- Holds a vacuum ejector upright on the top plate of a robot's suction gripper.
- Ejector: 110 mm long, 70 high, 36 thick, 0.56 kg. Two M5 screws go through it at mid-height, 84 mm apart. Its hose ports are in its ends, 16 mm below mid-height.
- Plate: two tapped M6 holes, 90 mm apart, 30 mm in from the plate's end. The ejector hangs out past that end, its back 22 mm from the line of the holes.
- Frame tubes 60 mm high run along both sides, 280 mm apart. The vacuum hose runs out over one of them; the air hose stays between them.
- A hose may be tugged with 100 N.
- Wet cleaning; the ejector is a wear part that the plant replaces.
- 300 a year.

A hose that runs out over a 60 mm tube shouldn't start far below its top. With the ejector's screws 78 mm above the plate, its ports are at 62 mm, about level with the tubes' tops. Its lower edge then hangs 43 mm up, which leaves the space under it free.

That makes an angle folded from one sheet: a foot 40 mm deep and a wall 120 mm high, which backs the ejector's full height. Both are 130 mm wide, enough for the 110 mm body and well inside the 280 mm between the tubes.

A tug of 100 N at the ports, 62 mm up, bends the fold with 6,200 / (130 x 3² / 6) = 32 MPa, so 3 mm of S235 is ample. The holes are 6.6 mm in the foot and 5.5 in the wall. The ejector's screws go right through with nuts behind, so it comes off without disturbing the foot. Zinc plating stands the washing.

The part in CadQuery (millimetres):

```python
"""Ejector stand."""

import cadquery as cq

CLEAR = {3: 3.4, 4: 4.5, 5: 5.5, 6: 6.6, 8: 9, 10: 11, 12: 13.5, 16: 17.5, 20: 22}

STAND = (40, 130, 120)
STAND_T = 3
STAND_SCREWS = [(22, -45), (22, 45)]
EJECTOR_Z = 78
EJECTOR_SCREWS = [(-42, 0), (42, 0)]


def angle_bracket(size, thick, foot_holes, wall_holes):
    """A sheet bent once: the foot lies on z = 0 toward +x, the wall stands on x = 0; holes are (x or z, y, diameter)."""
    foot, width, height = size
    bracket = (
        cq.Workplane("XZ")
        .polyline([(0, 0), (foot, 0), (foot, thick), (thick, thick), (thick, height), (0, height)])
        .close()
        .extrude(width / 2, both=True)
        .edges(cq.selectors.NearestToPointSelector((thick, 0, thick)))
        .fillet(thick)
        .edges(cq.selectors.NearestToPointSelector((0, 0, 0)))
        .fillet(2 * thick)
        .edges("(|X and >Z) or (|Z and >X)")
        .fillet(10)
    )
    for x, y, d in foot_holes:
        bracket = bracket.cut(cq.Workplane("XY", origin=(x, y, -1)).circle(d / 2).extrude(thick + 2))
    for z, y, d in wall_holes:
        bracket = bracket.cut(cq.Workplane("YZ", origin=(-1, y, z)).circle(d / 2).extrude(thick + 2))
    return bracket


STAND_HOLES = [(x, y, CLEAR[6]) for x, y in STAND_SCREWS], [(EJECTOR_Z, y, CLEAR[5]) for y, _ in EJECTOR_SCREWS]

result = angle_bracket(STAND, STAND_T, *STAND_HOLES)
```
